A small hydraulic cylinder needs an M3 x 0.5 oil port near each end of its steel barrel, whose wall is too thin to thread. Design the piece that carries the thread.

At the port with the thinner wall the barrel is 14 mm outside, with a bore of 10.6 mm. A flat seat can be sunk there to 6 mm from the barrel's axis, where the flat is 7.2 mm wide. A 1.2 mm oil hole leads on into the bore. At the other port the seat is sunk into a pad only 6.4 mm wide, with 3.4 mm of steel under it.

A hollow banjo bolt enters the thread by 3.2 mm and clamps a bonded washer, 7.5 mm outside with a rubber lip at its bore, with about 300 N. Pressure is 4 MPa. The barrel's bore is honed after this piece is on. 600 a year.

Only 0.7 mm of barrel wall is left under the seat, so the whole thread has to stand outside it. The boss is turned from mild steel, like the barrel, and silver-brazed into the sunk seat.

It is 7 mm across: with 0.1 mm for braze, it just fits the 7.2 mm flat. That leaves 2 mm of wall round the thread. On the other port's 6.4 mm pad the boss overhangs by 0.3 mm a side, which is no more than the chamfer on its foot, so the flat of the foot is still seated all round. Its length of 3.8 mm takes the 3.2 mm stud with 0.6 mm to spare, so the bolt clamps the washer and never bottoms on the barrel.

The M3 thread runs right through and is tapped before brazing, which keeps the tap away from the thin wall. The outer face is turned flat and keeps its full width, because the washer seals on it. Only the foot has a chamfer, 0.3 mm, to enter the seat.

CAD program (build123d, mm):

```python
"""Port boss."""

from build123d import *

LEAD = 0.3  # lead-in chamfers
PORT = 3
PORT_BOSS_D = 7
PORT_BOSS_L = 3.8


def half_section(*points):
    """The sketch of a turned piece, from (diameter, z) corners."""
    with BuildSketch(Plane.XZ) as section:
        with BuildLine():
            Polyline(*[(d / 2, z) for d, z in points], close=True)
        make_face()
    return section.sketch


with BuildPart() as boss:
    revolve(half_section((PORT, 0), (PORT_BOSS_D - 2 * LEAD, 0), (PORT_BOSS_D, LEAD), (PORT_BOSS_D, PORT_BOSS_L), (PORT, PORT_BOSS_L)), Axis.Z)

result = boss.part
```
